Four identical legs a year carry the bogie wheels of a rover, each with its gearmotor inside the wheel. Heights count from the wheel's axis, depths outward from the leg's inner face. A 25 mm square beam with 6 mm slots lies on top at 72 mm, flush with the inner face; an M4 screw comes down at its middle, and an M4 corner bracket joins either side 20 mm lower. The motor is 25 mm across and 56 mm long, with its face at 66 mm; its plate has a 28 mm pilot, 1.5 mm long, and three M3 screws on a 36 mm circle. The hollow wheel runs from 28 to 98 mm and is 87 mm wide at its mouth. A fixed dust disc with a 44.4 mm bore sits at 29 mm. Motor leads climb the leg. The worst load is 54 N up at the tyre's outer edge.

Column and motor tube in one piece avoid a joint inside the wheel. For four pieces I print them in ABS, lying on the inner face, so the layers run along the column. The tube is then bent across its layers, which sets its wall. At 32 mm outside and 25.4 mm inside it has 1,940 mm³, and 54 N × 67 mm gives 1.9 MPa.

The tube flares to 44 mm at its end for the plate's three brass inserts, and again at 29 mm, where a shoulder seats the dust disc. The column is 25 mm square, like the beam, and blends into the motor boss with 25 mm radii.

Two keys, 5.7 mm wide, stop the leg from turning under the beam. Insert holes on both sides let one shape serve all four corners. A groove 7 mm wide and 8 mm deep takes the leads.

The model, in CadQuery:

```python
"""Leg."""

import cadquery as cq

LEG = 72
LEAD = 0.5  # lead-in chamfers
INSERT_M3 = 4
INSERT_M4 = 5.6
PROFILE = 25
SLOT = 6
FACE = PROFILE / 2
WHEEL_Z = 28
MOTOR_FACE = 66
MOTOR_BORE = 25.4
BOSS_D, BARREL_D, BARREL_RIM, GROOVE_W, GROOVE_DEPTH = 44, 32, 9, 7, 8
SHIELD_T = 1
SHIELD_Z = WHEEL_Z + 1
SHIELD_SHOULDER = 47
PLATE_PILOT_D = 28
PLATE_PILOT = 1.5
NOSE_PCD = 36
BARREL_END = MOTOR_FACE + PLATE_PILOT
GUSSET_HOLE = 20


def brick(x0, x1, y0, y1, z0, z1):
    return cq.Workplane("XY", origin=(x0, y0, z0)).box(x1 - x0, y1 - y0, z1 - z0, centered=False)


def motor_barrel(body, clock=0):
    """The tube that carries a gearmotor into its wheel, with a seat for the dust shield and a rim for the motor's plate."""
    flare = 8
    barrel = (
        cq.Workplane("XZ")
        .polyline(
            [
                (0, 0),
                (BARREL_D / 2, 0),
                (BARREL_D / 2, SHIELD_Z - 1 - flare),
                (SHIELD_SHOULDER / 2, SHIELD_Z - 1),
                (SHIELD_SHOULDER / 2, SHIELD_Z),
                (BOSS_D / 2, SHIELD_Z),
                (BOSS_D / 2, SHIELD_Z + SHIELD_T),
                (BOSS_D / 2 - LEAD, SHIELD_Z + SHIELD_T + 0.6),
                (BARREL_D / 2, SHIELD_Z + SHIELD_T + 0.6),
                (BARREL_D / 2, BARREL_END - BARREL_RIM - flare),
                (BOSS_D / 2, BARREL_END - BARREL_RIM),
                (BOSS_D / 2, BARREL_END),
                (0, BARREL_END),
            ]
        )
        .close()
        .revolve(360, (0, 0), (0, 1))
    )
    return (
        body.union(barrel)
        .copyWorkplane(cq.Workplane("XY", origin=(0, 0, BARREL_END)))
        .pushPoints([(0, 0)])
        .hole(MOTOR_BORE)
        .pushPoints([(0, 0)])
        .cskHole(PLATE_PILOT_D + 0.3, PLATE_PILOT_D + 0.9, 90, PLATE_PILOT + 0.5)
        .polarArray(NOSE_PCD / 2, 90 + clock, 360, 3)
        .hole(INSERT_M3, 8)
    )


leg = (
    cq.Workplane("XY")
    .circle(BOSS_D / 2)
    .extrude(PROFILE)
    .union(brick(-FACE, FACE, 0, LEG, 0, PROFILE))
    .edges("|Z")
    .filter(lambda e: 1 < e.Center().y < BOSS_D)
    .fillet(25)
)
leg = motor_barrel(leg)

for x in (-(PROFILE - 8) / 2, (PROFILE - 8) / 2):  # keys in the beam's slot
    leg = leg.union(brick(x - 4, x + 4, LEG, LEG + 1.4, FACE - SLOT / 2 + 0.15, FACE + SLOT / 2 - 0.15))
leg = leg.faces(">Y").edges().chamfer(LEAD)

leg = leg.cut(brick(-GROOVE_W / 2, GROOVE_W / 2, 0, LEG - 12, 0, GROOVE_DEPTH))
leg = leg.cut(cq.Workplane("XZ", origin=(0, LEG, FACE)).circle(INSERT_M4 / 2).extrude(10))
for side in (1, -1):
    leg = leg.cut(
        cq.Workplane("YZ", origin=(side * FACE, LEG - GUSSET_HOLE, FACE))
        .circle(INSERT_M4 / 2)
        .extrude(-side * 10)
    )

result = leg
```
